This block ends the travel of a powered knee when the leg is straight. Measure from the knee axis and from the plane through that axis where contact happens.

A bracket spur swings up to the plane, 3 to 7 mm off the thigh plate that the block sits on. It meets a rubber buffer, which reaches 17 mm behind the plane and ends in a dovetail: 8 mm wide at the mouth, 11 at the floor, 4 deep, centred 34 mm from the axis. The block holds this buffer.

Two M3 screws of the drive's housing pass through the plate at 42.5 mm radius, 37.5 and 82.5 degrees behind the plane. The bracket's hub turns inside a radius of 24 mm. Stay within a radius of 55 mm.

The load is 385 N, square to the plane and 39 mm from the axis. Left and right legs are mirror images; 20 pieces a year serve both.

The block must back the whole buffer and carry its push into two small screws. I use a curved bar between radii of 29 and 49 mm, which clears the hub by 5 mm. It runs from the buffer's back to a quarter turn behind the contact plane, far enough to take in both screws.

The push passes outside the screws, so the nearer one takes about 410 N and the other less. Holes of 3.2 mm keep the block from shifting much. Between the nearer hole and the dovetail's floor, 3.3 mm of metal remains.

At 8 mm thick, the block covers the spur's full path with 1 mm to spare on the far side. The outline is laser cut from 7075-T6 plate, the holes are drilled, and the piece is tumbled and anodised. It has no front or back, so the same part turned over fits the other leg.

The model, in OpenSCAD:

```openscad
// Knee stop. Two of the housing's screws hold it; it is turned over for the right leg.

$fn = 360;

CASE_R = 49;
MOUNT_R = 42.5;
MOUNT_ANGLES = [for (k = [0:7]) 22.5 + 45 * k];  // eight M3 on an 85 circle, front and rear
STOP_ANGLE = 240;  // the straight knee's stop; 15 N m put 385 N on it
STOP_END = 150;
STOP_INNER_R = 29;
STOP_T = 8;
STOP_SCREW_ANGLES = [MOUNT_ANGLES[3], MOUNT_ANGLES[4]];
STOP_HOLE_D = 3.2;
BUFFER_L = 17;
DOVETAIL_X = 34;
DOVETAIL = [8, 11, 4];  // dovetail: mouth, floor, depth
eps = 0.1;

function polar(r, angle) = [r * cos(angle), r * sin(angle)];

module dovetail_outline() {
    mouth = DOVETAIL[0];
    floor_w = DOVETAIL[1];
    depth = DOVETAIL[2];
    translate([DOVETAIL_X, -BUFFER_L])
        polygon([
            [-mouth / 2, eps], [-mouth / 2, 0], [-floor_w / 2, -depth],
            [floor_w / 2, -depth], [mouth / 2, 0], [mouth / 2, eps]
        ]);
}

STOP_HOLES = [for (angle = STOP_SCREW_ANGLES) polar(MOUNT_R, angle - STOP_ANGLE)];

// About the knee's axis; the bracket meets the buffer's face along +x.
module knee_stop_outline() {
    // 0.6 fillets at the dovetail's mouth and floor
    offset(r = 0.6) offset(r = -1.2) offset(delta = 0.6)
        difference() {
            offset(r = 1) offset(delta = -1)
                intersection() {
                    difference() {
                        circle(CASE_R);
                        circle(STOP_INNER_R);
                    }
                    polygon([
                        polar(2 * CASE_R, STOP_END - STOP_ANGLE),
                        [2 * CASE_R, -BUFFER_L],
                        [0, -BUFFER_L]
                    ]);
                }
            dovetail_outline();
        }
}

difference() {
    linear_extrude(STOP_T, center = true)
        knee_stop_outline();
    for (p = STOP_HOLES)
        translate(p)
            cylinder(d = STOP_HOLE_D, h = STOP_T + 2 * eps, center = true);
}
```
